An air cylinder's piston needs a buffer on each face, so 40,000 a year. It keeps metal off metal at the ends of the stroke.

It sits in a recess in the piston: 1 mm deep, 26 mm across at the neck, 26.7 mm at the floor before its corner is rounded to 0.2 mm. The neck lies 0.3 mm below the piston's face, under a 45° lead-in that opens to 26.6 mm. It has to stay there without glue. With the buffer just touching, the piston's face is 1 mm from the cover. The cover's landing face is flat from 14.6 to 25.4 mm across. A 12 mm rod passes through the middle.

The steady push is 563 N. The hardest stop is 0.28 J with the air still pushing. The cylinder must also start from rest at 1 bar, so air has to get inside the ring while it lies on the cover. Expect grease and 5 to 60 °C.

Grease and a hard stop within 1 mm call for a stiff, oil-proof rubber: nitrile of 90 Shore A, pressed in a two-plate mould that parts at the foot.

The ring is 2 mm thick, half of it in the recess. Its foot flares from 26 mm towards 26.7 mm, but the 0.2 mm corner radius leaves it 26.45 mm at the widest, so it snaps 0.23 mm a side under the recess's neck. The 15 mm hole clears the rod and gives the rubber room to spread. A 0.5 mm chamfer on the outer edge gives the bulge some room, but doesn't keep it off the recess's rim in the hardest stop. The ring has 318 mm³ standing out of the recess; squeezed by 0.6 mm, only about 250 mm³ of it fits between the rod and the rim, and some 70 mm³ spreads over the rim.

Four radial air ways, 1.5 mm wide and 0.8 mm deep, let air into the middle while the ring lies on the cover. They leave 284 mm² in contact, so 563 N gives 2.0 MPa. The 0.28 J stop is estimated to squeeze the ring by 0.6 to 0.7 mm of its free 1 mm. That needs a test, which must also show whether the rim cuts the rubber.

CAD program (OpenSCAD, mm):

```openscad
// Bumper. A rubber ring whose flared foot snaps into the piston's dovetail.

$fn = 96;

LEAD = 0.3;                     // from the piston's face down to the neck of its recess
RECESS_D = 26;                  // neck of the dovetail that holds a bumper
RECESS_FLOOR_D = 26.7;
RECESS_DEPTH = 1;
RECESS_R = 0.2;
BUMPER_T = 2;                   // 90 Shore A; gives 0.2 at full thrust, and 0.7 at most as it stops the payload (0.28 J)
BUMPER_HOLE = 15;               // leaves the rubber room to spread
BUMPER_CHAMFER = 0.5;           // gives its bulge some room short of the edge of the recess
AIR_WAYS = 4;                   // let the air into the middle of a bumper that lies on the cover
AIR_WAY_W = 1.5;
AIR_WAY_DEPTH = 0.8;

eps = 0.01;

// The ring's section, with the foot's sharp edge rounded.
module half_section() {
    neck_z = RECESS_DEPTH - LEAD;
    foot_angle = atan2(neck_z, (RECESS_FLOOR_D - RECESS_D) / 2);
    round_x = RECESS_FLOOR_D / 2 - RECESS_R / tan(foot_angle / 2);
    steps = 24;

    polygon(concat(
        [[BUMPER_HOLE / 2, 0]],
        [for (i = [0 : steps])
            let (a = -90 + i * (180 - foot_angle) / steps)
            [round_x + RECESS_R * cos(a), RECESS_R + RECESS_R * sin(a)]],
        [
            [RECESS_D / 2, neck_z],
            [RECESS_D / 2, BUMPER_T - BUMPER_CHAMFER],
            [RECESS_D / 2 - BUMPER_CHAMFER, BUMPER_T],
            [BUMPER_HOLE / 2, BUMPER_T]
        ]
    ));
}

module bumper() {
    difference() {
        rotate_extrude() half_section();
        for (i = [0 : AIR_WAYS - 1])
            rotate([0, 0, (i + 0.5) * 360 / AIR_WAYS])
                translate([RECESS_D / 4, -AIR_WAY_W / 2, BUMPER_T - AIR_WAY_DEPTH])
                    cube([RECESS_D / 2, AIR_WAY_W, AIR_WAY_DEPTH + eps]);
    }
}

bumper();
```
